- Foot of a small chimney on top of a smoker's cabinet.
- Datum: the flue's axis, on the cabinet's top.
- Cabinet top: 0.8 mm sheet with a round 56 mm opening and four 6.6 mm holes at x = ±37, y = ±30. Inside, there is only room for one hand with a spanner.
- Chimney tube: 60 mm square outside, 58 inside, standing centrally on the foot and welded to it.
- A damper plate, 52 × 54 × 1, has to pass up through the foot edge first, after the chimney is welded and coated.
- The complete chimney weighs about 0.4 kg; the damper is worked with a few newtons.
- Smoke at about 120 °C inside, rain outside.
- Yearly need: 30,000.

A flat plate is enough here: 90 mm square, 1.5 mm DC01, with 3 mm corners. It is blanked and pierced in one stroke.

The 56 mm bore matches the cabinet's opening. It is also smaller than the tube's 58 mm inside, so the tube's wall stands on metal all round, and it lets the 54 mm damper plate through edge first.

One hand inside the cabinet can turn a nut but not hold a screw as well. Four M6 studs are therefore pressed into 6 mm holes and point down through the cabinet's top. Their centres are 7 mm outside the tube's faces and 8 mm from the plate's edge. The plate is welded to the tube first and powder coated with it, with the studs' threads capped.

The model, in CadQuery:

```python
"""Chimney flange."""

import cadquery as cq

THICK = 1.5
FLANGE = 90
FLUE_D, FLANGE_STUDS = 56, [(x, y) for x in (-37, 37) for y in (-30, 30)]


def pierce(body, places, d):
    holes = cq.Workplane("XY").pushPoints(places).circle(d / 2).extrude(2.5, both=True)
    return body.cut(holes)


def plate(w, l, t, corner):
    return cq.Workplane("XY").rect(w, l).extrude(t).edges("|Z").fillet(corner)


part = plate(FLANGE, FLANGE, THICK, 3)
part = pierce(part, [(0, 0)], FLUE_D)
part = pierce(part, FLANGE_STUDS, 6)

result = part
```
